A robot's equipment bolts down through a thin cover onto a stand. This part is the stand's top, and holds the threads.

- Equipment base: six M6 screws on an 80 mm circle, the first 30 degrees from the cross axis.
- The equipment weighs 200 kg, with its centre 85 mm up. Hard stops push it sideways with 0.8 g.
- It is joined to the top of a bent stand of 3 mm aluminium, 116 mm square over its bends. The stand has matching 7 mm holes and a 50 mm hole in the middle for leads, which must stay open.
- The cover's underside lies 10 mm above the stand's top and should rest on this part.
- Outdoors, under an open cover.
- Quantity: 120 a year.

A hard stop gives 200 × 0.8 × 9.81 × 0.085 = 133 N m. Over six screws on an 80 mm circle, the worst one pulls with about 4 × 133 / (6 × 0.08) = 1110 N. Threads in the stand's 3 mm sheet would be poor for that. A 10 mm plate fills the height up to the cover and gives each M6 thread 1.7 diameters.

I use 5052 aluminium, which welds to the stand. The plate is 100 mm square with 8 mm corners: 7 mm of metal remains outside the outermost holes, and 8 mm a side is left on the stand for bends and weld.

Outline and 50 mm bore are laser cut. The threads are tapped after welding, so that heat can't distort them.

The part in build123d (millimetres):

```python
"""Payload flange."""

from math import cos, radians, sin
from build123d import *

MOUNT_PCD = 80
PAYLOAD_FLANGE = 100
PAYLOAD_FLANGE_T = 10
PAYLOAD_BORE = 50


def step(point, angle, along, aside=0):
    """The point that lies so far along the direction, and so far to its left."""
    c, s = cos(radians(angle)), sin(radians(angle))
    return (point[0] + along * c - aside * s, point[1] + along * s + aside * c)


def circle_of(pcd, count, first=0, centre=(0, 0)):
    return [step(centre, first + k * 360 / count, pcd / 2) for k in range(count)]


MOUNT_HOLES = circle_of(MOUNT_PCD, 6, 30)

with BuildPart() as part:
    with BuildSketch():
        RectangleRounded(PAYLOAD_FLANGE, PAYLOAD_FLANGE, 8)
        Circle(PAYLOAD_BORE / 2, mode=Mode.SUBTRACT)
    extrude(amount=PAYLOAD_FLANGE_T)
    with Locations(*MOUNT_HOLES):
        Hole(3)

result = part.part
```
